To empty its filter, the owner turns a pool cleaner over and stands it on its two handles, on tiles or stone. Each handle needs two soft feet, which sit in round recesses 16.5 mm across and 1 mm deep, over a 6 mm hole through 5 mm of plastic, with at least 13 mm free below the recess's floor. The robot weighs up to 120 N with water in it, so each foot carries 30 N; they see sun and chlorine, must go in by hand from outside, and 80,000 are used a year.

Thirty newtons on a wet tile call for rubber, and sun and chlorine for EPDM. It is compression moulded, parted under the head.

The head is 15 mm across, which leaves 0.75 mm all round at the recess's mouth. It is 3 mm high and so stands 2 mm proud of the handle. Its upper edge is rounded by 0.8 mm, so a circle of 13.4 mm bears on the floor: 30 / 141 = 0.21 MPa, which hardly flattens it.

The stem is 5.9 mm across for the 6 mm hole. Behind the 5 mm wall a barb stands out 0.7 mm all round; it tapers to 3.9 mm at the tip, so a thumb pushes it through and it springs out behind. The whole stem is 8.6 mm long and stays clear of what lies below.

The model, in FreeCAD:

```python
"""Pad. Its barb springs out under the handle's wall."""

import FreeCAD as App
import Part
from FreeCAD import Vector

PAD_D = 15
PAD_TOP = 270
PAD_SEAT, PAD_STEM_D, PAD_STEM_L, PAD_BARB = 267, 6, 5, 0.7


def spin(*points):
    """Revolves an outline of (radius, z) about Z."""
    corners = [Vector(r, 0, z) for r, z in points]
    outline = Part.Face(Part.makePolygon(corners + corners[:1]))
    return outline.revolve(Vector(0, 0, 0), Vector(0, 0, 1), 360)


high, stem, neck = PAD_TOP - PAD_SEAT, PAD_STEM_D / 2 - 0.05, -PAD_STEM_L - 0.05
pad = spin((0, high), (0, neck - 3.5), (stem - 1, neck - 3.5), (stem + PAD_BARB, neck - 1), (stem + PAD_BARB, neck), (stem, neck), (stem, 0), (PAD_D / 2, 0), (PAD_D / 2, high))
pad = pad.makeFillet(0.8, [e for e in pad.Edges if e.CenterOfMass.z > high - 0.01])

result = pad
Part.show(result)
```
